- Keeps spray out of the joint where a drone's tubular arm enters its motor mount.
- The tube's end face is a ring, 25 mm outside and 21 inside. It stops 2 mm short of a flat shoulder in the mount.
- The mount's bore round the tube is 25.3 mm; a 20 mm hole goes on through the shoulder.
- Motor supply and signal leads pass through the middle, within a 16 mm circle.
- Nothing moves once the tube is clamped. Tube lengths vary a little.
- Outdoors, with water and dilute cleaning liquid.
- 240 a year.

The joint is a 2 mm gap between two flat faces, so a flat ring squeezed endways will close it. Closed-cell foam takes up the scatter in tube length with little force and does not soak up water. It is cut from 3 mm sheet, which the tube squeezes by a third.

The outside is 25 mm, the same as the tube, so the ring drops into the 25.3 mm bore and centres itself. The hole is 17 mm. That makes the ring 4 mm wide, enough to cover the tube's 2 mm wall even if it sits off centre, while the leads still pass. It is glued to the shoulder before the tube goes in.

CAD program (CadQuery, mm):

```python
"""Arm end seal."""

import cadquery as cq

ARM_D = 25
GASKET_FREE = 3
GASKET_W = 4

bore = ARM_D - 2 * GASKET_W

result = cq.Workplane("XY").circle(ARM_D / 2).circle(bore / 2).extrude(GASKET_FREE)
```
